The front idler of a rubber track slides in a fork between two upright cheek plates, whose inner faces are 128 mm apart. Something must tie the cheeks together above and below the fork, so that a side force of 3 kN at the idler, from either side, doesn't spread them. Measured rearward from the idler's axle, the cheeks offer room from 25 to 200 mm, but at the lower tie's height the first track roller stands between them from 186 mm on. Guide rails 9 mm wide lie along both cheeks, and each tie rests on their outer faces, 41 mm below the axle's height or 65 mm above it. The idler is a disc 25 mm thick and 216 mm in diameter, on a hub 106 mm wide and 76 mm in diameter; it recoils 40 mm rearward and must never touch. Mud packs in here. Each machine has two tracks, so 240 ties are needed a year.

A flat plate between the cheeks, one over the rails and one under them, turns two loose plates into a box. I cut it by laser from 6 mm S355, 128 mm wide, and weld its long edges to the cheeks over 152 mm.

The idler has to pass through it, so the plate has a slot that is open to the front. The slot is 40 mm wide and leaves 7.5 mm on each side of the disc for mud and play. Its depth comes from the lower tie, which the disc enters furthest. There the disc's edge lies 100 mm behind the axle, and 140 mm at full recoil. The slot ends at 146 mm. The hub is wider than the slot, and at full recoil it passes just under 3 mm above the lower tie.

Behind it a bridge 36 mm long joins both legs, and ends 4 mm ahead of the roller. The ties' middles lie 44 mm below the axle and 68 mm above it, so the lower tie takes more of the side force: 1.82 kN, which acts 164 mm ahead of the bridge's middle. 298 Nm on 1,296 mm³ is 230 MPa. S355 yields at 355, and the slot's inner corners have a 12 mm radius to keep the peak there low.

CAD program (CadQuery, mm):

```python
"""Cheek tie. One over the rails and one under them make a box of the two cheeks; the idler runs in the slot.
y points rearward, and the idler's axle is at y = 90."""

import cadquery as cq

FRAME_HALF = 74
CHEEK_T = 10
RAIL = (9, 12, 100, 262)  # wide, high, from, to
CHEEK_TIE_T = 6


def mirrored(half):
    """A symmetric outline from the points of its left half."""
    return [*half, *[(-x, y) for x, y in reversed(half)]]


half, rear = FRAME_HALF - CHEEK_T, RAIL[3] + 10
result = (
    cq.Workplane("XY")
    .polyline(mirrored([(half, rear), (half, 120), (20, 120), (20, 236)]))
    .close()
    .extrude(CHEEK_TIE_T)
    .edges("|Z")
    .edges(cq.selectors.BoxSelector((-21, 119, -1), (21, 121, CHEEK_TIE_T + 1)))
    .fillet(6)
    .edges("|Z")
    .edges(cq.selectors.BoxSelector((-21, 235, -1), (21, 237, CHEEK_TIE_T + 1)))
    .fillet(12)
)
```
